In a station that wipes adhesive off a dispensing needle with tape, this body holds the gear motor that winds up the used tape and ties the station's post, top plate and front cover together. Take the middle of the post's top as datum: the post is 25 x 38 mm, with M4 screws coming up 6 mm to the right and 11 mm in front and behind; the plate lies 74 mm up, on M4 screws at ±26 mm across and ±18 mm in depth; and the cover's back lies 30 mm in front, located by 5 mm dowels at 27 mm left, 67 mm up and 27 mm right, 8 mm up, and held by a 6 x 3 mm magnet at 27 mm left, 8 mm up. The motor (25 mm in diameter, 52 mm long, 7 mm pilot, two M3 17 mm apart) lies 37 mm up with its shaft forward and gives at most 0.6 N m; adhesive will get on the outside, and 60 are needed a year.

With no more than 0.6 N m to resist, the body can be plastic, and acetal lets stray adhesive be peeled off. I mill it from a block 68 x 60 x 74 mm in four set-ups.

The motor slides in from behind, into a 25.5 mm bore that is 54 mm deep. The 6 mm wall left in front carries it: two M3 screws are sunk in the face, so they do not touch what turns in front, and a 7.6 mm hole clears the pilot.

The cover comes off by hand to empty the spool. Two dowel holes far apart on a diagonal locate it, and the magnet presses into a hole 0.1 mm under its size. I mill both dowel holes flat at 8.5 mm: they take the 8 mm of dowel, and the upper left one leaves 1.5 mm of wall before the plate's front left M4 thread. Drilled 10 mm deep, it would break about 0.6 mm into that thread with its point. All M4 threads are 13 mm deep, over three diameters, because acetal threads are weak. The bottom edges on the left and right have a 5 mm chamfer.

The model, in CadQuery:

```python
"""Wiper body. Houses the motor that winds the used tape."""

import math
import cadquery as cq

PITCH = {3: 0.5, 4: 0.7, 5: 0.8, 6: 1, 8: 1.25, 16: 2}
TAP_DRILL = {3: 2.5, 4: 3.3, 5: 4.2, 6: 5, 8: 6.8, 16: 14}
CLEAR = {3: 3.4, 4: 4.5, 5: 5.5, 6: 6.6, 8: 9}
COUNTERBORE = {3: 6.1, 4: 7.6, 5: 9.5, 6: 11, 8: 14.5}
DOWEL, DOWEL_LENGTH = 5, 16  # ISO 2338
LEAD_IN = 0.5
DOWEL_SEAT = DOWEL_LENGTH / 2 + 0.5
WIPER_POST_HOLES = 22
WIPER_BODY = (68, 60, 74)
WIPER_PLATE_SCREWS = ((-26, -18), (-26, 18), (26, -18), (26, 18))
SPOOL_AT = (0, 37)
WIPER_MOTOR_D = 25
WIPER_MOTOR_HOLES = 17
WIPER_WALL = 6
WIPER_SCREW_X = 6
SPOOL_COVER_DOWELS, SPOOL_MAGNET_AT, MAGNET, MAGNET_PRESS = ((-27, 67), (27, 8)), (-27, 8), (6, 3), 0.1


def pair(pitch, about=0):
    return about - pitch / 2, about + pitch / 2


def grid(us, vs):
    return [(u, v) for u in us for v in vs]


def tap(size, depth):
    """A blind tapped hole, drilled three pitches deeper than its thread."""
    thread, drill = size / 2, TAP_DRILL[size] / 2
    bottom = depth + 3 * PITCH[size]
    tip = bottom + drill / math.tan(math.radians(70))
    return (
        cq.Workplane("XZ")
        .polyline([(0, 0), (thread, 0), (thread, -depth), (drill, -depth), (drill, -bottom), (0, -tip)])
        .close()
        .revolve(360, (0, 0, 0), (0, 1, 0))
        .val()
    )


width, depth, height = WIPER_BODY
back = cq.Workplane("ZX", origin=(SPOOL_AT[0], depth / 2, SPOOL_AT[1]))
front = cq.Workplane("XZ", origin=(0, -depth / 2, 0))
underside = cq.Workplane("YX")  # local x is y, local y is x
top = cq.Workplane("XY", origin=(0, 0, height))
screw = tap(4, 13)

body = (
    cq.Workplane("XY")
    .box(width, depth, height, centered=(True, True, False))
    .edges("|Y and <Z")
    .chamfer(5)
)

# motor bore with its lead-in
body = (
    body.copyWorkplane(back)
    .pushPoints([(0, 0)])
    .cskHole(WIPER_MOTOR_D + 0.5, WIPER_MOTOR_D + 0.5 + 2 * LEAD_IN, 90, depth - WIPER_WALL)
)

body = (
    body.copyWorkplane(front)
    .pushPoints([SPOOL_AT])
    .hole(COUNTERBORE[4], WIPER_WALL)
    .pushPoints(grid(pair(WIPER_MOTOR_HOLES, SPOOL_AT[0]), SPOOL_AT[1:]))
    .cboreHole(CLEAR[3], COUNTERBORE[3], 3 + 0.5, WIPER_WALL)
    .pushPoints(SPOOL_COVER_DOWELS)
    .cskHole(DOWEL, DOWEL + 2 * LEAD_IN, 90, DOWEL_SEAT)  # flat ends, clear of the plate's front left thread
    .pushPoints([SPOOL_MAGNET_AT])
    .hole(MAGNET[0] - MAGNET_PRESS, MAGNET[1])
)

# the pair on the right holds the body on the post
body = (
    body.copyWorkplane(underside)
    .pushPoints(grid(pair(WIPER_POST_HOLES), [WIPER_SCREW_X]))
    .cutEach(lambda loc: screw.moved(loc), True)
)
body = (
    body.copyWorkplane(top)
    .pushPoints(WIPER_PLATE_SCREWS)
    .cutEach(lambda loc: screw.moved(loc), True)
)

result = body
```
